The sliding rod of a bag pole ends inside a fixed tube. Its lower end needs a guide that keeps it central and stops metal from scraping on metal.

- Rod: stainless, 12 mm outside, 10 mm bore, cut square.
- Fixed tube: stainless, 13 mm bore, smooth.
- The guide is fixed for good in the rod's end and may reach up to 20 mm below it.
- Travel is 360 mm, by hand, a few times a day, dry.
- A second guide holds the rod 60 to 72 mm above its end when the pole is fully up. Bags then tilt the rod with about 1 N m.
- It also closes the rod's end.
- 200 a year, with no money for a mould.

With no mould, the plug is turned from ABS rod. ABS slides on stainless without scoring it, and it glues well.

It has two diameters. The upper 15 mm is a spigot of 9.9 mm, glued into the rod's 10 mm bore; its end is chamfered to start easily. Below it a head of 12.8 mm, 14 mm long, runs in the 13 mm tube with 0.1 mm on each side. The shoulder between them stops against the rod's end, so no gauge is needed when gluing.

At full height the head's middle is about 73 mm below the middle of the upper guide. The tilt presses it against the tube with 1,000 / 73 = 14 N. Over 12.8 × 13.4 mm that is 0.08 MPa, far too little to wear ABS at a few strokes a day.

The head's lower edge is chamfered. The plug is solid, so it closes the rod.

The part in CadQuery (millimetres):

```python
"""Guide plug."""

import cadquery as cq

GUIDE_PLUG = [(0, -14), (6, -14), (6.4, -13.4), (6.4, 0), (4.95, 0), (4.95, 14.5), (4.5, 15), (0, 15)]

result = (
    cq.Workplane("XZ")
    .polyline(GUIDE_PLUG)
    .close()
    .revolve(360, (0, 0, 0), (0, 1, 0))
)
```
